This piece starts a handheld blower when a finger squeezes it, and must return by itself. All positions are from its pivot, in mm.

The handle gives two 4.3 mm bearing holes, with faces 7.4 either side of centre, and a 14.6 wide slot from 46.5 behind to 8 ahead. Stops lie 47 to 53 behind. The lower one's face is 2.05 below pivot level; the upper one ends a 9° upward swing of a surface at pivot level. A spring, 7 outside and 5.6 inside, presses down 32 behind the pivot on a seat 4 below it, with 7.9 N rising to 13.2 N.

A microswitch plunger points backwards, 12.5 above the pivot, its tip 5.5 ahead. It trips after 0.9 of travel at the latest, has 1.6 in all, and needs 1.5 N.

A hard clench is 100 N, 40 behind the pivot. Dust and damp get in. We need 100,000 a year.

It pivots dry in dusty bearing holes, so I use acetal, injection moulded with the two 4 mm trunnions in one piece. The body is 14 mm wide and hollow, with 1.8 mm walls open at the top. It curves down to a tip 21 mm below the pivot, where the finger pulls.

A 1.7 mm thick arm stands 14.5 mm up at the front. At plunger height a 9° swing moves it 12.5 x sin 9° = 2.0 mm. It starts 0.6 mm clear, so it presses about 1.4 mm: past the latest trip point at 0.9 and short of the bottom at 1.6.

The spring sits on a cross of 1.1 mm webs, whose upper part is at most 5.2 mm wide and fits its bore. At full squeeze the finger needs 13.2 x 32/40 = 10.6 N, plus about 0.5 N for the switch.

A tongue 10 mm wide and 2 mm thick sticks out at the rear and works between the stops, so a clench ends there and not in the switch.

CAD program (FreeCAD, mm):

```python
"""Trigger."""

import math

import FreeCAD as App
import Part
from FreeCAD import Vector

DRAFT = 0.6
TRIGGER_W = 14
TRUNNION = 4
TRIGGER = [(-45, 0), (-43.8, -11), (-40.5, -22, 2.5), (-21, -13.5, 50), (3.5, -11.5, 3), (5, 0)]
TRIGGER_SEAT, TRIGGER_WEBS = (-32, -4), {0: [(-6, -20), (6, -15)], 90: [(-6, -17), (6, -17)]}


def extrude_both(face, vector):
    """Extrude face by vector to each side."""
    return face.translated(vector * -1).extrude(vector * 2)


def drafted_slab(half_width, angle):
    """Slab along X, half_width to each side at z = 0, narrowing upwards by angle."""
    low, high = -30, 10
    y_low, y_high = (half_width - z * math.tan(math.radians(angle)) for z in (low, high))
    points = [(-y_low, low), (y_low, low), (y_high, high), (-y_high, high), (-y_low, low)]
    face = Part.Face(Part.makePolygon([Vector(0, y, z) for y, z in points]))
    return extrude_both(face, Vector(60, 0, 0))


def outline(points, grow=0):
    """Face in XZ from (x, z) or (x, z, radius) points, the last of them sharp."""
    corners = [Vector(p[0], 0, p[1]) for p in points]
    edges = []
    last = corners[-1]
    for i, corner in enumerate(corners):
        if len(points[i]) > 2:
            radius = points[i][2]
            back = (corners[i - 1] - corner).normalize()
            ahead = (corners[i + 1] - corner).normalize()
            half_angle = back.getAngle(ahead) / 2
            reach = radius / math.tan(half_angle)
            start, end = corner + back * reach, corner + ahead * reach
            middle = corner + (back + ahead).normalize() * (radius / math.sin(half_angle) - radius)
            edges.append(Part.LineSegment(last, start).toShape())
            edges.append(Part.Arc(start, middle, end).toShape())
            last = end
        else:
            edges.append(Part.LineSegment(last, corner).toShape())
            last = corner
    face = Part.Face(Part.Wire(edges))
    return face.makeOffset2D(grow, join=2) if grow else face


def trigger_body(depth):
    profile = outline([(x, z or 2 * depth, *r) for x, z, *r in TRIGGER], -depth)
    body = extrude_both(profile, Vector(0, TRIGGER_W, 0)).common(
        drafted_slab(TRIGGER_W / 2 - depth, -1)
    )
    edges = [e for e in body.Edges if abs(e.CenterOfMass.y) > 1 and e.CenterOfMass.z < -1]
    return body.makeFillet(2.2 - depth, edges)


half, (seat_x, seat_z) = TRIGGER_W / 2, TRIGGER_SEAT
part = trigger_body(0).cut(trigger_body(1.8))

# tongue between the stops
tongue = Part.makeBox(7, 10, 2, Vector(TRIGGER[0][0] - 6, -5, -2))

trunnions = [
    Part.makeCylinder(TRUNNION / 2, 4.3, Vector(0, side * (half - 1.5), 0), Vector(0, side, 0))
    for side in (1, -1)
]

# arm that works the switch
inset = 14.5 * math.tan(math.radians(DRAFT))
arm = Part.makeWedge(
    -0.85, 0, -4, -4 + inset, -0.85 + inset,
    0.85, 14.5, 4, 4 - inset, 0.85 - inset,
)
arm.rotate(Vector(0, 0, 0), Vector(1, 0, 0), 90)
arm.translate(Vector(TRIGGER[-1][0] - 0.85, 0, 0))

# cross that seats the spring
step = [(5.5, seat_z), (2.6, seat_z), (2.4, 0)]
cross = []
for turn, root in TRIGGER_WEBS.items():
    profile = outline([*root, *step, *((-x, z) for x, z in step[::-1])])
    web = extrude_both(profile, Vector(0, 2, 0)).common(drafted_slab(0.55, DRAFT))
    web.rotate(Vector(0, 0, 0), Vector(0, 0, 1), turn)
    web.translate(Vector(seat_x, 0, 0))
    cross.append(web)

result = part.multiFuse([tongue, *trunnions, arm, *cross]).removeSplitter()
Part.show(result)
```
